This piece connects a suction gripper's two rails to a robot's tool face, and fitters take it off there with the gripper on it. One per robot, 500 a year.

Datum: the centre of the tool face, z up. The face has a 50 mm H7 recess, 6 mm deep, with a grommet standing 1.5 mm proud of its floor. Six M8 threads, 15 mm deep, lie on an 80 mm circle from 0°, and an 8 mm dowel hole, 10 mm deep, on the same circle at 30°. A 6 mm air hose comes out of the centre.

The rails run along x below the face. Each is 60 mm wide and 30 high, from y 42 to 102 and mirrored, with 8 mm slots for M6 nuts at y ±57 and ±87. Boxes on the rails start at x 93 and x −106.

Gripper and load weigh 30 kg; the wrist can put in 200 N m about any axis.

The raised centring boss and the sunk screw heads on opposite sides call for milling, and 6061 keeps weight off the wrist.

The plate is 170 × 204 × 12 mm: flush with the rails' outer edges and 8 mm short of the nearer box. Four M6 screws use the outer slots, at x ±70, y ±87, for the widest stance. Tipped with 200 N m, one rail pulls 1,150 N at 52 mm outside the nearest M8 screws. Less their counterbores, the plate sees 60 N m / 3,410 mm³ = 18 MPa.

The M8 screws go in from below, between the rails. Their 14 mm counterbores end at y 41.6, just inside the rails' 42, so the gripper comes off complete.

The boss is 49.9 mm across, slightly loose, so that it and the dowel both enter. It is 4 mm high and clears the grommet by 0.5 mm. A 14 mm bore passes the hose.

The part in CadQuery (millimetres):

```python
"""Adapter plate."""

import cadquery as cq

CLEAR = {2.5: 2.9, 3: 3.4, 4: 4.5, 5: 5.5, 6: 6.6, 8: 9, 10: 11, 12: 13.5}
PIN_PRESS = 0.03  # interference of a pin in its reamed hole
LEAD = 0.5  # lead-in chamfer
# ISO 9409-1-80-6-M8
TOOL_PCD, TOOL_COUNT, TOOL_THREAD = 80, 6, 8
TOOL_DOWEL, TOOL_DOWEL_ANGLE = 8, 30
TOOL_PILOT = 50
ADAPTER = (170, 204, 12)
ADAPTER_SCREW_X = 70
RAIL_H = 30
RAIL_Y = 72
SLOT_Y = RAIL_Y + RAIL_H / 2

ADAPTER_SINK, ADAPTER_PILOT, ADAPTER_BORE = 5, 4, 14
ADAPTER_PILOT_D = TOOL_PILOT - 0.1  # its play takes up the 0.04 by which the dowel's distance from it strays

length, width, t = ADAPTER

# plate with its pilot
plate = (
    cq.Workplane("XY")
    .rect(length, width)
    .extrude(-t)
    .edges("|Z")
    .fillet(6)
    .union(
        cq.Workplane("XY")
        .circle(ADAPTER_PILOT_D / 2)
        .extrude(ADAPTER_PILOT)
        .faces(">Z")
        .edges()
        .chamfer(LEAD)
    )
)

# tool screws, with their heads sunk in the underside
plate = (
    plate.faces("<Z")
    .workplane(origin=(0, 0, -t))
    .polarArray(TOOL_PCD / 2, 0, 360, TOOL_COUNT)
    .cboreHole(CLEAR[TOOL_THREAD], 14, ADAPTER_SINK)
)

# dowel, bore and adapter screws
plate = (
    plate.faces(">Z")
    .workplane(origin=(0, 0, ADAPTER_PILOT))
    .tag("top")
    .polarArray(TOOL_PCD / 2, TOOL_DOWEL_ANGLE, 360, 1)
    .hole(TOOL_DOWEL - PIN_PRESS)
    .workplaneFromTagged("top")
    .hole(ADAPTER_BORE)
    .workplaneFromTagged("top")
    .rarray(2 * ADAPTER_SCREW_X, 2 * SLOT_Y, 2, 2)
    .hole(CLEAR[6])
)

result = plate
```
